- Connects the first edge of a transformer's aluminium sheet winding to the neutral bar below: 208 A.
- Datum: the coil's axis, measured forward, and its underside, measured up.
- The sheet's edge is upright, 10 to 266 mm high, with its rear face 77.9 mm forward. Behind it is a duct 9.5 mm deep. The lead, with a 3.2 mm pad, must fill that depth and support the turns.
- The neutral bar is aluminium, 30 mm high, from -209.7 to -179.7 mm, with its rear face 130 mm forward.
- A steel clamp lies between: its top is at -27 mm and its front edge 111.2 mm forward. Keep 10 mm of air to it.
- Another live bar comes down from 10 to 40 mm right of the coil's middle.
- The winding averages up to 190 °C.
- 6,000 a year, one for each of three coils.

Both neighbours are aluminium, so this is an aluminium 1350 bar welded at each end, with no bolted joint to loosen in the heat. It has no holes and needs no tin.

The duct sets the thickness: 9.5 mm less the pad leaves 6.35 mm. At 30 mm wide the bar carries 208 A / 190 mm² = 1.1 A/mm².

It is bent to a Z round the clamp, with 10 mm inside radii. The upper leg runs to the top of the sheet, so the weld can follow the whole edge and the bar supports the turns over their whole height. Below the coil it steps 52 mm forward through the 27 mm gap, with 10.6 mm left over the clamp. The lower leg then drops 12.5 mm ahead of the clamp's edge and laps the neutral bar over its full 30 mm height.

The bar is sheared to length. Its edges are brushed, as a burr would cut the winding's paper.

CAD program (build123d, mm):

```python
"""Start lead. Welded along the first edge of the secondary's sheet; it ends on the neutral link.
Origin: the middle of the lower end's rear edge, with -y forward. In the coil this point is 19 left of the axis,
123.65 forward of it and 209.7 below the coil's underside."""

from math import sqrt
from build123d import *

SHEET = 1.52  # 16 gauge
FOOT_H = 76
PAN_Z = FOOT_H + SHEET  # the floor inside
LEG_W = 85
STACK = 120
WINDOW_H = 332
LAMINATE = 3.18  # 1/8 in glass polyester
PAD_T = 10
STAND_H = 180
CLAMP_H = LEG_W + LAMINATE
STAND_Z = PAN_Z + PAD_T
CLAMP_Z = STAND_Z + STAND_H
WINDOW_Z = CLAMP_Z + CLAMP_H  # top of the lower yoke
YOKE_GAP = 2  # over the upper blocks: the yoke seats on the legs, and the tie rods draw the clamps down to the coils
BLOCK_H = 27
COIL_Z, COIL_H = WINDOW_Z + BLOCK_H, WINDOW_H - YOKE_GAP - 2 * BLOCK_H
END_MARGIN = 10  # collars beyond the conductor: 19 of creepage from primary to secondary
WINDING_Z, WINDING_H = COIL_Z + END_MARGIN, COIL_H - 2 * END_MARGIN
WINDING_TOP = WINDING_Z + WINDING_H
BAR_W, BAR_T, BAR_R = 30, 6.35, 10  # secondary leads and neutral, 1.1 A/mm2
DUCT = BAR_T + LAMINATE
WEDGE_T = 6.35
TUBE_PLAY = 1
TUBE_R = 3
TUBE_STICK_D, CORNER_STICK_D = DUCT, 11.11  # 3/8 and 7/16 in
LAYERS = [
    ("tube", 2, None),
    ("inner secondary", 10, TUBE_STICK_D),  # turns 1 to 15 of the sheet
    ("outer secondary", 10, CORNER_STICK_D),  # turns 16 to 30
    ("barrier", 1.5, CORNER_STICK_D),
    ("inner primary", 11, None),  # turns 1 to 66 of the wire, in two layers
    ("outer primary", 11, CORNER_STICK_D),  # turns 67 to 126, in two more
    ("band", 0.5, None),  # glass tape, half lapped, over all the turns and onto both collars
]


def coil_build():
    """The rounds (x, y, radius) over which each layer lies in one quarter of the coil, from its side to its front: inside and outside."""
    rounds, inside, outside = [(LEG_W / 2 + TUBE_PLAY - TUBE_R, STACK / 2 + WEDGE_T - TUBE_R, TUBE_R)], {}, {}
    for layer, build, stick in LAYERS:
        if stick:
            x, y, r = rounds[-1]
            rounds = [*rounds, (x + sqrt((stick - DUCT) * (2 * r + DUCT)), y + r + DUCT - stick / 2, stick / 2)]
        inside[layer] = rounds
        outside[layer] = rounds = [(x, y, r + build) for x, y, r in rounds]
    return inside, outside


def half_sizes(layers):
    """Half width and half depth of each layer."""
    return {layer: Vector(max(x + r for x, _, r in rounds), max(y + r for _, y, r in rounds)) for layer, rounds in layers.items()}


INNER_ROUNDS, OUTER_ROUNDS = coil_build()
INSIDE = half_sizes(INNER_ROUNDS)
STICK_OUT = 10
RUN_Z = COIL_Z - STICK_OUT - BAR_T  # underside of the start leads where they run forward
LOOP_Z = 215  # underside of the loops in the coils' other leads
LINK_Y, LINK_Z = -130, LOOP_Z - 12 - BAR_W  # back and lower edge of the neutral link, which passes under the loops


def bent_section(path, t, r):
    """Section of sheet t thick, bent to the inside radius r. The metal lies to the left of path."""
    points = [Vector(*p) for p in path]
    ways = [(b - a).normalized() for a, b in zip(points, points[1:])]
    lefts = [Vector(-w.Y, w.X) for w in ways]
    across = [p + (a + b) * (t / (1 + a.dot(b))) for p, a, b in zip(points, lefts[:1] + lefts, lefts + lefts[-1:])]
    with BuildSketch(mode=Mode.PRIVATE) as section:
        Polygon(*points, *reversed(across), align=None)
        for k in range(1, len(points) - 1):
            inner, outer = (across[k], points[k]) if ways[k - 1].cross(ways[k]).Z > 0 else (points[k], across[k])
            for corner, radius in ((inner, r), (outer, r + t)):
                fillet(section.vertices().sort_by_distance(corner)[0], radius)
    return section.sketch


START_LEAD_Y = BAR_T - INSIDE["inner secondary"].Y
START_LEAD_PATH = [(LINK_Y + BAR_T, LINK_Z), (LINK_Y + BAR_T, RUN_Z), (START_LEAD_Y, RUN_Z), (START_LEAD_Y, WINDING_TOP)]
path = START_LEAD_PATH
holes = ()
t = BAR_T

y0, z0 = path[0]
with BuildPart() as bar:
    with BuildSketch(Plane.YZ):
        add(bent_section([(y - y0, z - z0) for y, z in path], t, BAR_R))
    extrude(amount=BAR_W / 2, both=True)
    for z, d in holes:
        with BuildSketch(Plane.XZ), Locations((0, z - z0)):
            Circle(d / 2)
        extrude(amount=t, mode=Mode.SUBTRACT)

result = bar.part
```
